- The axle joins two road wheels and a driving gear in a toy robot's foot, so that all three turn together.
- From the axle's middle, each wheel's inner face lies 17.8 mm out. The wheels' plastic hubs are 5 mm thick and must stay closed on the outside.
- Between the wheels it passes through two plastic journals of 5.6 mm outside diameter, one of them part of the gear. The longer overhang, from journal to wheel middle, is 21 mm.
- Torque up to 0.087 N m in both directions.
- One wheel may for a moment carry the whole robot, 9 N.
- It is pushed into all its plastic neighbours without their being turned to match by eye.
- Indoor floors, some damp. 200,000 a year.

Torque has to pass into four plastic pieces. A round axle would need knurls or flats cut at each place. Drawn hexagon bar has its flats already, so I only saw it to length and point its ends.

Three millimetres across flats leaves over 1 mm of plastic round the corners in a 5.6 mm journal. It is strong enough: 9 N at 21 mm is 189 N mm, about 67 MPa in bending, and 0.087 N m gives about 17 MPa in torsion.

The length is 43.2 mm. That puts 3.8 mm of axle into each wheel and leaves 1.2 mm of its hub closed. The axle bottoms there, which sets the wheels' distance without a gauge.

Both ends are pointed at 30 degrees to the axis, down to a 2.5 mm tip. The tip is smaller than the flats, so it enters a hexagonal hole at any angle. Tumbling removes the burrs, and thin zinc keeps off rust.

CAD program (CadQuery, mm):

```python
"""Wheel axle."""

import math
import cadquery as cq

WHEEL_X = 17.8
HEX = 3
HEX_DEEP = 3.8
AXLE_L = 2 * (WHEEL_X + HEX_DEEP)
AXLE_TIP = 2.5
AXLE_TAPER = 30

shoulder = AXLE_L / 2 - (HEX - AXLE_TIP / 2) / math.tan(math.radians(AXLE_TAPER))
turned = (
    cq.Workplane("XZ")
    .polyline([
        (0, -AXLE_L / 2),
        (AXLE_TIP / 2, -AXLE_L / 2),
        (HEX, -shoulder),
        (HEX, shoulder),
        (AXLE_TIP / 2, AXLE_L / 2),
        (0, AXLE_L / 2),
    ])
    .close()
    .revolve(360, (0, 0), (0, 1))
)

axle = (
    cq.Workplane("XY")
    .polygon(6, HEX / math.cos(math.pi / 6))
    .extrude(AXLE_L / 2, both=True)
    .intersect(turned)
)

result = axle
```
